We need a cover that keeps two ball bearings in their seat and carries a spring-applied brake on its other side. If power fails, this brake holds a robot's arm up, with 3.2 Nm.

All positions are from the shaft's axis, on the bearing housing's flat rear face.
- Housing: 40 mm wide, reaching 20 mm up and 38 mm down from the axis. Four M3 threads at ±14, ±14 mm. The outer bearing's ring ends flush with the face; it is 28 mm outside, and its land starts at 22.9 mm.
- Shaft side: a brake hub 16 mm in diameter turns in the middle.
- Brake: flat foot of 71 mm diameter. Three M3 screws on a 32 mm radius, one straight up and the others 120° to each side. They stand 4 mm out of the foot.

Dry, enclosed, at room temperature. 100 a year.

The brake's torque passes through this piece into the housing, but it is small: 3.2 Nm makes 33 N at each brake screw and 40 N at each housing screw. What sets the material is thread. The brake screws have only the sheet to hold in, so I use 3.04 mm stainless steel, which gives M3 six turns, where aluminium would hold less.

The shape is a disc of 71 mm, the size of the brake's foot, cut on the laser. Its 23 mm bore lets the bearing's outer ring bear on the cover but not the inner one, and leaves 3.5 mm round the turning hub.

The four housing screws are countersunk, so the brake sits flat over them. The three brake threads all fall outside the housing's outline. Their screws come through by about 1 mm, into free air. The disc is tumbled to take off the laser's burr.

The part in FreeCAD (millimetres):

```python
"""Lift cover. Shuts the bearings in and carries the brake. z = 0 lies on the housing's face, and +y points down."""

import math
import FreeCAD as App
import Part
from FreeCAD import Vector


def ring(radius, count, first=0):
    return [(radius * math.cos(a), radius * math.sin(a)) for a in (math.radians(first + 360 * k / count) for k in range(count))]


def grid(xs, ys):
    return [(x, y) for x in xs for y in ys]


def level(points, z):
    return [Vector(x, y, z) for x, y in points]


CLEAR = {2: 2.4, 2.5: 2.9, 3: 3.4, 4: 4.5, 5: 5.5, 6: 6.6, 8: 9}
GAUGE = 3.04
LIFT_COVER_SCREWS = grid((-14, 14), (-14, 14))
BRAKE = (71, 19)
BRAKE_SCREWS = ring(32, 3, 270)
DOWN = Vector(0, 0, -1)


def hole(d, points, depth):
    return [Part.makeCylinder(d / 2, depth, p, DOWN) for p in points]


def countersink(m, points, depth):
    heads = [Part.makeCone(2.24 * m / 2, CLEAR[m] / 2, (2.24 * m - CLEAR[m]) / 2, p, DOWN) for p in points]
    return heads + hole(CLEAR[m], points, depth)


cover = Part.makeCylinder(BRAKE[0] / 2, GAUGE)
cover = cover.cut(Part.makeCylinder(23 / 2, GAUGE))
for tool in countersink(3, level(LIFT_COVER_SCREWS, GAUGE), GAUGE):
    cover = cover.cut(tool)
for tool in hole(3, level(BRAKE_SCREWS, GAUGE), GAUGE):
    cover = cover.cut(tool)

result = cover
Part.show(result)
```
